- Job: takes 40 mm balls from a round bowl, four a turn, and pushes them in single file into a duct that leaves on a tangent. Turns clockwise from above, 24 rpm.
- Datum: the bowl's floor, on the rotor's axis. Ball centres run at radius 44.5, height 20.
- Drive: hexagon hub, 14 across flats, height 1.1 to 11.6; an M3 thread in the shaft end, flush with its top.
- Fixed rails, outside radius 24, end at height 10.1 and start again at 30.1. A fixed roof begins at radius 23.5, height 43.6.
- It lifts out upward through a bore of radius 64.6. The upper rail and the roof do not turn, but they are one loose guide that lifts out with it.
- Carries two wire arms (2.5 mm wire, eye of 3.75 centre-line radius, straight tail) at radius 13.5, height 56.6, opposite each other.
- Torque: 0.5 N m, 0.8 peak. Indoors, dry.
- 3,000 a year.

The balls slide on this part all day, so it is moulded in acetal, as a shell open below with 2.2 mm walls. The blades stand from 11.6 to 28.6 mm above the floor. That straddles the ball's centre at 20 and leaves 1.5 mm to each rail. Pockets have a 21.5 mm radius, 3 mm wider than the ball. The flank behind each ball is swept back like a gear tooth's, so it pushes along the duct and not outward. The tip radius of 64 clears the bore by 0.6 mm.

A central tower of 20 mm radius passes inside the roof and carries the arms. Each has a screw pilot, and three nibs that keep its eye from turning. The hexagonal socket is 14.4 across at its mouth. A raised seat bears on the hub's top, so the hub's edges clear the rounded corners. One M3 screw, down a 16 mm well, holds everything and lets the rotor out.

The model, in CadQuery:

```python
"""Feed rotor, about the z axis; the bowl's floor lies at z = 40.4."""

import math
import cadquery as cq

X, Y, Z = cq.Vector(1, 0, 0), cq.Vector(0, 1, 0), cq.Vector(0, 0, 1)
DRAFT = 0.7
LEAN = math.tan(math.radians(DRAFT))
SEAT_COVE = 0.4
TINY, SMALL, MEDIUM, LARGE = 1.8, 2.2, 2.9, 3.5  # thread-forming screws, ISO 7049
PILOT = {TINY: 1.4, SMALL: 1.75, MEDIUM: 2.3, LARGE: 2.8}
WELL_FLOOR = 2
BORE = 43
BALL_CIRCLE = 44.5
POCKETS = 4
FIRST_POCKET = 37
BOWL_Z = 38
ROTOR_R, ROTOR_Z, ROTOR_WALL, TOWER_R, TOWER_TOP = 64, (52, 69), 2.2, 20, 97
STIRRER_R, STIRRER_ANGLE, STIRRER_WIRE = 13.5, -30, 2.5
STIRRER_EYE = 3.75
STIRRER_TAIL = 9
FEED_SHAFT_OUT = 14
HUB_FLATS = 14
HUB_SEAT_R = 5
ROTOR_WELL = 16


def polar(r, angle, centre=(0, 0)):
    return centre[0] + r * math.cos(math.radians(angle)), centre[1] + r * math.sin(math.radians(angle))


STIRRERS = [cq.Location((0, 0, 0), (0, 0, 1), STIRRER_ANGLE + a) * cq.Location((STIRRER_R, 0, TOWER_TOP)) for a in (0, 180)]


def turned(profile):
    """A profile of radius and height, revolved about the z axis."""
    return cq.Workplane("XZ").polyline(profile).close().revolve(360, (0, 0, 0), (0, 1, 0))


def boss(z, d, length):
    """A drafted boss, d at its tip, that widens along the way to its root."""
    return cq.Solid.makeCone(d / 2, d / 2 + length * LEAN, length, cq.Vector(0, 0, z), Z)


def pilot(screw, depth):
    """The cored hole for a thread-forming screw, with a lead-in."""
    r, grip = PILOT[screw] / 2, min(depth, 2 * screw + 1)
    deeper = [(r - (depth - grip) * LEAN, -depth)] if depth > grip else []
    return turned([(0, 0), (r + 0.3, 0), (r, -0.3), (r, -grip), *deeper, (0, -depth)])


def blade(tip, way, across, width, thick, length):
    """A drafted rib, width x thick at its tip, that grows along the way to its root."""
    grow = 2 * length * LEAN
    return (
        cq.Workplane(cq.Plane(tip, across, way))
        .rect(width, thick)
        .workplane(offset=length)
        .rect(width + grow, thick + grow)
        .loft(ruled=True)
    )


def rings(level):
    """Selects the full circles about the z axis that lie on a level."""
    return cq.selectors.BoxSelector((-1, -1, level - 0.01), (1, 1, level + 0.01))


def rotor_outline(z, inset):
    """Four pockets; the flank that follows each ball is swept back like a gear's, so it pushes along the spout."""
    r, tip = BORE / 2 + inset, ROTOR_R - inset
    shift = math.degrees(inset / tip)
    outline = cq.Workplane("XY", origin=(0, 0, z))
    for k in range(POCKETS):
        a = k * 360 / POCKETS + FIRST_POCKET
        centre = polar(BALL_CIRCLE, a)
        outline = (
            outline.moveTo(*polar(tip, a - 25 - shift))
            .lineTo(*polar(r, a - 100, centre))
            .threePointArc(polar(r, a + 180, centre), polar(r, a + 104, centre))
            .threePointArc(polar(54, a + 31.5 + shift * 1.3), polar(tip, a + 41 + shift * 1.9))
            .threePointArc(polar(tip, a + 53), polar(tip, a + 65 - shift))
        )
    return outline.close().val()


def rotor_body(inset=0):
    low, high = ROTOR_Z
    body = cq.Workplane(obj=cq.Solid.makeLoft([rotor_outline(low, inset), rotor_outline(high - inset, inset + 0.5)], True))
    if inset:
        body = body.edges("not <Z").fillet(inset / 2)
    return body.union(turned([
        (0, high - 4),
        (TOWER_R - inset, high - 4),
        (TOWER_R - 0.6 - inset, TOWER_TOP - 2 - inset / 2),
        (TOWER_R - 2.6 - inset / 2, TOWER_TOP - inset),
        (0, TOWER_TOP - inset),
    ]))


shaft_end = BOWL_Z + FEED_SHAFT_OUT
foot, off = shaft_end - 7.5, STIRRER_WIRE / 2 + 0.85
nibs = [(off - STIRRER_EYE, STIRRER_TAIL - 2, X), (-off - STIRRER_EYE, STIRRER_TAIL - 2, X), (0, -off - STIRRER_EYE, Y)]

rotor = rotor_body().cut(rotor_body(ROTOR_WALL)).union(boss(foot, ROTOR_WELL + 4, TOWER_TOP - foot - 1))
rotor = rotor.edges(rings(ROTOR_Z[1]) + rings(TOWER_TOP - ROTOR_WALL)).fillet(ROTOR_WALL / 2)

for s in STIRRERS:
    rotor = rotor.union(blade((0.5, 0, -9.5), Z, X, 9, 5.2, 8).val().moved(s))  # takes a stirrer's screw
    for x, y, way in nibs:  # they keep its eye from turning and slipping
        rotor = rotor.union(blade((x, y, STIRRER_WIRE - 0.2), -Z, way, 1.5, 2.8, 3).val().moved(s))
    rotor = rotor.cut(pilot(MEDIUM, 8).val().moved(s))

rotor = rotor.cut(boss(shaft_end + WELL_FLOOR, ROTOR_WELL, 50))
rotor = rotor.edges(rings(shaft_end + WELL_FLOOR)).fillet(ROTOR_WALL / 2)

hexagon = (
    cq.Workplane("XY", origin=(0, 0, foot))
    .polygon(6, 2 * (HUB_FLATS + 0.4) / math.sqrt(3))
    .extrude(shaft_end + SEAT_COVE - foot, taper=DRAFT)
)
rotor = rotor.cut(hexagon)
rotor = rotor.edges(cq.selectors.BoxSelector((-9, -9, foot + 1), (9, 9, shaft_end + 1))).fillet(SEAT_COVE)

# bears on the hub, so that its edges clear the coves
rotor = rotor.union(turned([(0, shaft_end), (HUB_SEAT_R, shaft_end), (HUB_SEAT_R + 1, shaft_end + SEAT_COVE), (0, shaft_end + SEAT_COVE)]))
rotor = rotor.cut(cq.Workplane("XY", origin=(0, 0, shaft_end)).circle(3.2 / 2).extrude(WELL_FLOOR))

result = rotor
```
